Lower leg of a walking robot, one of two half shells. It should look like an open metal truss, in silver over black.

Origin: the knee axis, on the seam plane; x along the knee's tang.
- Tang: 9 mm wide, 5 mm thick, centred on the seam, reaching x = 33.5, with 2.4 mm holes at x = 21.5 and 30. The shin may start at x = 15.5.
- Foot: its axis passes (107.5, -53.1), 45 degrees below x. The foot's collar has a shoulder there, then a neck 9 mm wide and 6 mm long, with two beads of 9.18 mm to be gripped, 0.4 mm wide at the crest, 0.9 and 5.2 mm above the shoulder, then a 12 mm flange.
- Foot switch: 5.3 mm wide, 7 mm long, 8.3 mm across the seam; it starts 13.8 mm up the foot's axis from the shoulder.
- A dark strip, 11 mm wide at most, fills a slot in the outer edge. Its web, 1.6 mm thick, lies on the seam plane.
- Socket of the foot switch's lead: 5.4 mm square, 3.1 mm across the seam, centred at (20.6, -8.8) in the inner edge.
- Other half: its two bosses beyond the tang are 5 mm wide and reach 2 mm past the seam. Four thread-forming screws, 2.2 x 13 mm with 4.2 mm heads, go in from this side.

The knee stalls at 0.9 N m; a caught foot sees 10 N sideways, 53 mm below the shoulder. 18,000 a year.

Looks and 18,000 pieces a year lead to an injection moulding: black PC-ABS, painted silver outside only. Nine slanted openings and a panel sunk 0.6 mm make the truss, and the black inside gives them depth. The wall is 1.6 mm, and 1 mm in the panel.

The knee's torque enters between the slot in the end wall and the far tang screw, 13.7 mm apart: 0.9 N m makes 66 N. Two bosses bear directly on the tang, and two more close the shell further down. This half has the clearance holes and 4.6 mm wells for the heads.

The foot's collar is trapped by its neck in two places, the end wall and a 1.2 mm bulkhead about 4 mm higher, both bored 9.1 mm. A sideways 10 N at the foot makes roughly 130 N there. The neck bears only on the 0.4 mm crests of its beads, so this is about 36 MPa on the bulkhead, less what the collar's shoulder takes; PC-ABS yields at about 50 MPa.

Above them a walled pocket holds half of the foot switch with 0.05 mm to spare. No screws are needed for either. The closing boss nearest the foot has a flat on the switch's side, 0.1 mm deep: a round one would stand 0.08 mm into this pocket, and so 0.03 mm into the switch.

The part in build123d (millimetres):

```python
"""Shin right half."""

import math
from functools import cache
from build123d import *

DRAFT = 1  # degrees, on moulded ribs, posts and walls, where no other is given
GAP = 0.1  # round a part that lies in a pocket
SHUT_OFF = 4  # degrees, where the halves of a mould shut on each other
ROOT_L, ARM_L, ELBOW, ELBOW_R = 37, 63, 54, 24  # thigh: level root, rising arm, the angle and the radius between them
SHIN_L = 171  # knee axis to the centre of the ball
SHIN_DROP = 32
PIN_DROP = 45
M2_CLEAR = 2.4
SMALL_PILOT = 1.75
PIN_DRAFT = 0.6
LIMB_WALL, LIMB_DRAFT = 1.6, 1.5
THIGH_ROWS = [(0, -13.2, 13.2, 12.2, 4.2, 4.2), (29, -13.2, 13.2, 12.2, 4.2, 4.2), (45, -12.5, 10.5, 12.1, 9, 7), (60, -12.8, 10, 11.7, 10, 7.5),
              (75, -11, 9.6, 10.8, 6.5, 5), (90, -8.6, 8.6, 10.3, 3.6, 3.6)]
SHIN_ROWS = [(0, -7, 7.5, 8.8, 4, 4), (12, -11, 10.3, 10.1, 6, 4), (28, -13.8, 11, 11, 8, 4), (52, -15.5, 11, 11.5, 8.5, 4),
             (74, -15, 10.5, 11.5, 8.5, 4), (95, -12.5, 9.6, 11.2, 5, 3.5), (109, -9.2, 9, 10.6, 4, 3.5)]
LIMB_SPANS = {"thigh": (24.8, 47.4, 68), "shin": (28, 52, 80)}  # where one patch of the skin meets the next
WEB_T = 1.6
STRIPS = {"thigh": [(11, 94, 6)], "shin": [(40, 105.5, 5.5), (9, 42, 2.2)]}  # from, to, half width
KNUCKLE_L = 9
SHIN_SCREWS = [(68.5, -1), (94, -6)]
BOSS_D, WELL_D, WELL_BOSS_D, HEAD_Z, PILOT_Z, SPIGOT_Z = 5, 4.6, 7.2, 5.3, 8.3, 2  # screws that close a limb
FIELDS = [(10.5, 105, 2.6, 5.6), (7, 105, None, 2.4)]  # sunk lattice field and rail groove: from, to, inner rim, outer rim
FIELD_DEPTH, RAIL_GROOVE = 0.6, 1.2
LATTICE = [[(19.5, -8.5), (21.7, -8.8), (24, 4.2), (21.8, 4.2)], [(29.8, -10), (32, -10.3), (29.7, 4.3), (27.5, 4.3)],
           [(35.5, -10.3), (41, -10.8), (35, -1)], [(39.5, 4.2), (47, -9), (50.5, -3.5), (61, -1), (62.5, 4.2)],
           [(53, -11.5), (64, -11.5), (63.5, -9.3), (54.5, -8)], [(68, -11.5), (74, -11.2), (71, -6.5)],
           [(78.5, -10.6), (80.7, -10.4), (76.7, 4), (74.5, 4)], [(86.5, -9.8), (88.7, -9.4), (83, 3.6), (80.8, 3.7)],
           [(99.8, -6.8), (101.8, -6.4), (97.5, 2.8), (95.5, 3)]]
SHIN_SEAMS = (24, 56)
SEAM_SIZE = (0.9, 0.5)
LAMP_NOTCH, KNEE_NOTCH, SOCKET_NOTCH = (28, (6, 3.2)), (81, (1.5, 1.45)), (6, (6, 3.2))  # place along the limb, size along the seam and across it; only the last is in the shin
ROOT_NOTCH = (200, (9, 5.4))  # where the harness enters the thigh: angle about the lift axis, size
TANG_HALF = 4.5
TANG_T = 5
TANG_SCREWS = (21.5, 30)
SHIN_START = 15.5
ANKLE = 53
STEM_TOP = 63.5
COLLAR_NECK_D = 9
COLLAR_NECK_H = 6
FOOT_SWITCH = (5.3, 8.3, 7)
BUTTON_OUT = 3.3
FOOT_SWITCH_Z = STEM_TOP + BUTTON_OUT
KNEE = Vector(ROOT_L, 0) + Vector(ARM_L, 0).rotate(Axis.Z, ELBOW)
FOOT = Vector(SHIN_L, 0).rotate(Axis.Z, -SHIN_DROP)
FOOT_SIDE = Location(FOOT, (0, 0, 90 - PIN_DROP))  # y up the pin
FOOT_FRAME = FOOT_SIDE * Rot(-90, 0, 0)  # z up the pin


def peg(d, z0, z1, at=(0, 0), draft=DRAFT):
    """A round post or core pin, d across at z0, that narrows toward z1 (widens, if the draft is negative)."""
    plane, h = Plane((*at, z0), z_dir=(0, 0, z1 - z0)), abs(z1 - z0)
    return Solid.make_cone(d / 2, d / 2 - h * math.tan(math.radians(draft)), h, plane) if draft else Solid.make_cylinder(d / 2, h, plane)


def slab(x, y, z0, z1, at=(0, 0), r=0, draft=DRAFT):
    """A rib or pocket, x by y at z0, that narrows toward z1."""
    less = abs(z1 - z0) * math.tan(math.radians(draft))
    with BuildPart() as block:
        for z, inset in ((z0, 0), (z1, less)):
            with BuildSketch(Plane.XY.offset(z)), Locations(at):
                RectangleRounded(x - 2 * inset, y - 2 * inset, r - inset) if r else Rectangle(x - 2 * inset, y - 2 * inset)
        loft(ruled=True)
    return block.part


def rounded_line(points):
    """A line through (x, y, corner radius)."""
    corners, edges = [Vector(p[0], p[1]) for p in points], []
    last = corners[0]
    for a, b, c, (_, _, r) in zip(corners, corners[1:], corners[2:], points[1:]):
        u, v = (a - b).normalized(), (c - b).normalized()
        back = r / math.tan(math.radians(u.get_angle(v)) / 2)
        edges.append(Edge.make_line(last, b + u * back))
        last = b + v * back
        if r:
            edges.append(Edge.make_tangent_arc(b + u * back, -u, last))
    return [*edges, Edge.make_line(last, corners[-1])]


def row_at(rows, s):
    """The row at s, on curves that pass through the rows and never overshoot them."""
    s = min(max(s, rows[0][0]), rows[-1][0])
    rates = [[(v - u) / (b[0] - a[0]) for u, v in zip(a, b)] for a, b in zip(rows, rows[1:])]
    slopes = [rates[0], *([2 * p * q / (p + q) if p * q > 0 else 0 for p, q in zip(a, b)] for a, b in zip(rates, rates[1:])), rates[-1]]
    k = max(i for i, row in enumerate(rows[:-1]) if row[0] <= s)
    h = rows[k + 1][0] - rows[k][0]
    t = (s - rows[k][0]) / h
    return [(1 + 2 * t) * (1 - t) ** 2 * a + t * (1 - t) ** 2 * h * p + t * t * (3 - 2 * t) * b + t * t * (t - 1) * h * q
            for a, b, p, q in zip(rows[k], rows[k + 1], slopes[k], slopes[k + 1])][1:]


@cache
def centre_line(limb):
    if limb == "thigh":
        return Wire(rounded_line([(0, 0, 0), (ROOT_L, 0, ELBOW_R), (KNEE.X, KNEE.Y, 0)]))
    ankle = (FOOT_FRAME * Pos(0, 0, ANKLE)).position
    return Edge.make_bezier((SHIN_START, 0), (ankle.X + ankle.Y / math.tan(math.radians(PIN_DROP)), 0), ankle)


def along(limb, s, across=0):
    """The frame at s on a limb's centre line: x along it, y outward, z across the leg."""
    line = centre_line(limb)
    t = min(max(s / line.length, 0), 1)
    return Location(Plane(line @ t, x_dir=line % t, z_dir=(0, 0, 1))) * Pos(s - t * line.length, across)


def spot(limb, s, across=0):
    return tuple(along(limb, s, across).position)[:2]


def limb_row(limb, s, wall=0):
    y0, y1, h, r0, r1 = row_at(THIGH_ROWS if limb == "thigh" else SHIN_ROWS, s)
    return y0 + wall, y1 - wall, h - wall, r0 - wall, r1 - wall


def half_section(y0, y1, h, r0, r1, below=0, draft=LIMB_DRAFT):
    """A limb's section on one side of its seam, drafted and rounded."""
    lean = math.tan(math.radians(draft))
    a, b = (y0 - lean * below, -below, 0), (y1 + lean * below, -below, 0)
    return Plane.YZ * Wire([*rounded_line([a, (y0 + lean * h, h, r0), (y1 - lean * h, h, r1), b]), Edge.make_line(b[:2], a[:2])])


def lofted(limb, start, end, row, below=0, lean=(DRAFT, DRAFT), draft=LIMB_DRAFT):
    """A half body through the sections row(s), span by span; its end faces lean in."""
    joints = [start, *[s for s in LIMB_SPANS[limb] if start + 6 < s < end - 6], end]
    section = lambda s: along(limb, s) * Rot(0, {start: lean[0], end: -lean[1]}.get(s, 0), 0) * half_section(*row(s), below, draft)
    faces = [Face(section(start)), Face(section(end))]
    for a, b in zip(joints, joints[1:]):
        faces += Shell.make_loft([section(s) for s in (a, *[a + (b - a) * k / 4 for k in (1, 2, 3)], b)]).faces()
    return Solid(Shell(faces)).clean()


@cache
def limb_body(limb, wall=0):
    """The skin of half a thigh or shin; with a wall, the room inside it."""
    below = 1 if wall else 0
    if limb == "shin":
        return lofted(limb, wall, centre_line(limb).length - wall, lambda s: limb_row(limb, s, wall), below)
    y0, y1, h, r0, r1 = limb_row(limb, 0, wall)
    barrel = Face(half_section(y0, y1, h, r0, r1, below)).split(Plane.XZ, Keep.BOTTOM)
    arm = lofted(limb, 0, centre_line(limb).length - KNUCKLE_L + 2 * below, lambda s: limb_row(limb, s, wall), below, (0, DRAFT))
    return arm.fuse(Solid.revolve(barrel, 180, Axis.Z))


@cache
def strip_notches(limb, more=0):
    """What a limb's outer wall leaves open for its dark strip."""
    edge = lambda s: limb_row(limb, s)[1]
    return [lofted(limb, start - 5 * GAP - more, end + GAP + more, lambda s: (edge(s) - 4 - k / 2 - more, edge(s) + 2 - k / 2 + more, half + GAP + more, 0.4, 0.4),
                   2 + k, (SHUT_OFF, SHUT_OFF), SHUT_OFF) for k, (start, end, half) in enumerate(STRIPS[limb])]


def cable_notches(limb, more=0):
    """Openings in the seam: in the thigh for cables, in the shin for the socket of the foot switch's lead."""
    notches = [(along(limb, s, limb_row(limb, s)[0]), size) for s, size in ((LAMP_NOTCH, KNEE_NOTCH) if limb == "thigh" else (SOCKET_NOTCH,))]
    if limb == "thigh":
        notches.append((Rot(0, 0, ROOT_NOTCH[0] - 90) * Pos(0, THIGH_ROWS[0][2] - 1), ROOT_NOTCH[1]))
    return [frame * slab(length + 2 * more, 5 if limb == "thigh" else 7.6, -1, width / 2 + more, draft=SHUT_OFF) for frame, (length, width) in notches]


def closing_boss(at, heads, face=None):
    """The boss of a screw that closes a limb, and its holes. It bears on a tang at the height face; without one, the two halves' bosses plug together."""
    top = 13
    if heads:
        low = WEB_T / 2 if face is None else face
        holes = [peg(WELL_D, HEAD_Z, top, at, -DRAFT), peg(M2_CLEAR, -1, HEAD_Z, at, 0)]
        return peg(WELL_BOSS_D, low, top, at, -DRAFT), holes + [peg(BOSS_D + 0.2, 0, SPIGOT_Z, at)] * (face is None)
    return peg(BOSS_D, -SPIGOT_Z if face is None else face, top, at, -0.6), [peg(SMALL_PILOT, -SPIGOT_Z if face is None else face, PILOT_Z, at, PIN_DRAFT)]


def boss_stock(limb):
    """Bosses and ribs reach into the middle of the wall."""
    return limb_body(limb, LIMB_WALL / 2).fuse(Solid.make_box(400, 400, 4, Plane((-100, -200, -4.5))))


def closed_by(shell, limb, bosses):
    """A half shell with the bosses of the screws that close it."""
    with BuildPart() as half:
        add([boss for boss, _ in bosses])
        add(boss_stock(limb), mode=Mode.INTERSECT)
        add(shell)
        add([hole for _, holes in bosses for hole in holes], mode=Mode.SUBTRACT)
    return half.part


def shin_end_openings(more=0):
    """The slot for the tang and the bore for the collar."""
    return [slab(8, 2 * (TANG_HALF + GAP + more), -1, TANG_T / 2 + GAP + more, (SHIN_START, 0), draft=0),
            FOOT_FRAME * peg(COLLAR_NECK_D + GAP + 2 * more, ANKLE - 2, ANKLE + COLLAR_NECK_H + 1, draft=0)]


def shin_field(start, end, *edges):
    """A field along the shin between two edges, each given as a function of the distance."""
    stations = [start + (end - start) * k / 10 for k in range(11)]
    inner, outer = (Edge.make_spline([Vector(spot("shin", s, edge(s))) for s in stations]) for edge in edges)
    return Face(Wire([inner, Edge.make_line(inner @ 1, outer @ 1), outer, Edge.make_line(outer @ 0, inner @ 0)]))


@cache
def shin_shell():
    with BuildPart() as shell:
        add(limb_body("shin"))
        add(limb_body("shin", LIMB_WALL), mode=Mode.SUBTRACT)
        with BuildPart(mode=Mode.SUBTRACT):
            for start, end, rim, rail in FIELDS:
                outer = lambda s: limb_row("shin", s)[1] - rail
                extrude(shin_field(start, end, lambda s: limb_row("shin", s)[0] + rim if rim else outer(s) - RAIL_GROOVE, outer), 15, (0, 0, 1))
            add(limb_body("shin", FIELD_DEPTH), mode=Mode.SUBTRACT)
        with BuildSketch(Plane.XY.offset(3)) as lattice:
            for opening in LATTICE:
                add(Face(Wire.make_polygon([spot("shin", *corner) for corner in opening])))
            fillet(lattice.vertices(), 0.6)
        extrude(amount=10, dir=(0, 0, 1), mode=Mode.SUBTRACT)
        add([along("shin", s, limb_row("shin", s)[1] + 1) * slab(SEAM_SIZE[0], 2 + 2 * SEAM_SIZE[1], -1, 13, draft=-0.8) for s in SHIN_SEAMS], mode=Mode.SUBTRACT)
        with BuildPart():  # the collar's bulkhead and the seat of the foot switch
            add(FOOT_SIDE * slab(26, 1.2, 0, 13, (0, ANKLE + COLLAR_NECK_H - 0.8), draft=-0.6))
            add(FOOT_SIDE * slab(FOOT_SWITCH[0] + 2.4, FOOT_SWITCH[2] + 2.4, 2.5, 13, (0, FOOT_SWITCH_Z + FOOT_SWITCH[2] / 2), draft=-DRAFT))
            add(FOOT_SIDE * slab(FOOT_SWITCH[0] - 1, FOOT_SWITCH[2] - 1, 2, 14, (0, FOOT_SWITCH_Z + FOOT_SWITCH[2] / 2)), mode=Mode.SUBTRACT)
            add(FOOT_SIDE * slab(FOOT_SWITCH[0] + GAP, FOOT_SWITCH[2] + GAP, 2, FOOT_SWITCH[1] / 2, (0, FOOT_SWITCH_Z + FOOT_SWITCH[2] / 2), draft=0), mode=Mode.SUBTRACT)
            add(boss_stock("shin"), mode=Mode.INTERSECT)
        add(shin_end_openings() + cable_notches("shin") + strip_notches("shin"), mode=Mode.SUBTRACT)
    return shell.part


heads = True

on_tang = [closing_boss((x, 0), heads, TANG_T / 2) for x in TANG_SCREWS]

closing = [closing_boss(spot("shin", *place), heads) for place in SHIN_SCREWS]

# A flat, 0.1 deep, keeps the boss nearest the foot out of the foot switch's pocket
boss, holes = closing[-1]
beside_switch = FOOT_SIDE * slab(FOOT_SWITCH[0] + 3 * GAP, FOOT_SWITCH[2] + 2, 0, FOOT_SWITCH[1] / 2 + GAP, (0, FOOT_SWITCH_Z + FOOT_SWITCH[2] / 2))
closing[-1] = (boss.cut(beside_switch), holes)

result = closed_by(shin_shell(), "shin", on_tang + closing)
```
